Three small DC motors in a robot vacuum, two for the wheels and one for the main brush, need the same first gear on their shafts.

- Shaft: 2.3 mm, with a straight knurl 3.8 mm long whose ridges measure 2.45 across.
- Wheel drive: meets a plastic gear of module 0.5, 40 teeth, 20°, profile shift -0.35, 4 mm wide, at 12.75 mm between centres.
- Brush drive: meets a nylon gear of module 0.5, 70 teeth, shift -0.35, at 20.35 mm, of which 0.1 is room for swelling.
- Torque up to 0.022 N m, speed up to 9,500 rpm, in a closed, warm gear case.
- It must never slip or walk off the shaft.
- 300,000 a year.

Both centre distances give the same tooth count: 2 × 12.75 / 0.5 - 40 = 11, and 2 × 20.25 / 0.5 - 70 = 11. So one piece serves all three motors.

Eleven teeth would be undercut by the hob. A profile shift of +0.35 all but cures that, and it matches the -0.35 of the mating gears, so the centres stay standard. I take 0.07 mm off each tooth for backlash.

A plastic pinion would creep on the warm shaft and come loose. Free-cutting brass holds its grip, hobs cleanly from bar and runs well against plastic. The bore is reamed to 2.36, so the knurl's ridges bite 0.09 mm on the diameter. Between bore and tooth root 1.1 mm of brass remains to carry that press fit. At 0.022 N m the teeth see 8 N. The pinion is 5 mm long, which covers the wheel drive's 4 mm gear with some room for its place on the shaft.

The model, in build123d:

```python
"""Drive pinion."""

import math
from build123d import *

DRAFT = 0.6
BACKLASH = 0.07  # off each tooth
PINION, PINION_L = (0.5, 11, 0.35), 5
MOTOR_SHAFT_D, SIDE_SHAFT_D = 2.3, 2  # of the wheel and main brush motors, and of the side brush motors, whose pinion differs only in its bore
PINION_BORES = {MOTOR_SHAFT_D: 2.36, SIDE_SHAFT_D: 2}  # stock reamers; the knurl is raised to suit


def drafted(face, z0, z1, draft=DRAFT):
    """The face at z0, drawn out to z1. It narrows on its way by the draft; a negative draft widens it."""
    solid = Solid.extrude(face.moved(Location((0, 0, z0))), (0, 0, z1 - z0))
    walls = [f for f in solid.faces() if abs(f.normal_at().Z) < 0.5]
    return solid.draft(walls, Plane((0, 0, z0), z_dir=(0, 0, z1 - z0)), draft) if draft else solid


class Pad(BasePartObject):
    """A sketch, extruded with draft from z0 to z1."""

    def __init__(self, sketch, z0, z1, draft=DRAFT, mode=Mode.ADD):
        super().__init__(Part([drafted(face, z0, z1, draft) for face in sketch.faces()]), mode=mode)


class Peg(Pad):
    """A drafted round post or hole, d across at z0."""

    def __init__(self, d, z0, z1, draft=DRAFT, mode=Mode.ADD):
        super().__init__(Face(Wire.make_circle(d / 2)), z0, z1, draft, mode)


def bore(d, z0, z1):
    """A short plain hole."""
    Peg(d, z0, z1, 0, Mode.SUBTRACT)


def polar(r, angle, centre=(0, 0)):
    return centre[0] + r * math.cos(math.radians(angle)), centre[1] + r * math.sin(math.radians(angle))


def teeth(module, count, shift):
    """An involute gear of 20 degrees, with a tooth on +x."""
    pressure = math.radians(20)
    base = module * count / 2 * math.cos(pressure)
    root, tip = module * (count / 2 - 1.25 + shift), module * (count / 2 + 1 + shift)
    involute = lambda angle: math.tan(angle) - angle
    thick = math.pi / 2 + 2 * shift * math.tan(pressure) - BACKLASH / module
    half = lambda r: math.degrees(thick / count + involute(pressure) - involute(math.acos(min(base / r, 1))))
    flank = (root, 0.55 * root + 0.45 * tip, tip)
    edges = []
    for k in range(count):
        middle, gap = 360 * k / count, 360 * (k + 0.5) / count
        up, down = [polar(r, middle - half(r)) for r in flank], [polar(r, middle + half(r)) for r in flank[::-1]]
        following = polar(root, middle + 360 / count - half(root))
        for points in (up, (up[2], polar(tip, middle), down[0]), down, (down[2], polar(root, gap), following)):
            edges.append(Edge.make_three_point_arc(*points))
    return Face(Wire(edges))


shaft = MOTOR_SHAFT_D

with BuildPart() as gear:
    Pad(teeth(*PINION), 0, PINION_L, 0)
    bore(PINION_BORES[shaft], 0, PINION_L)

result = gear.part
```
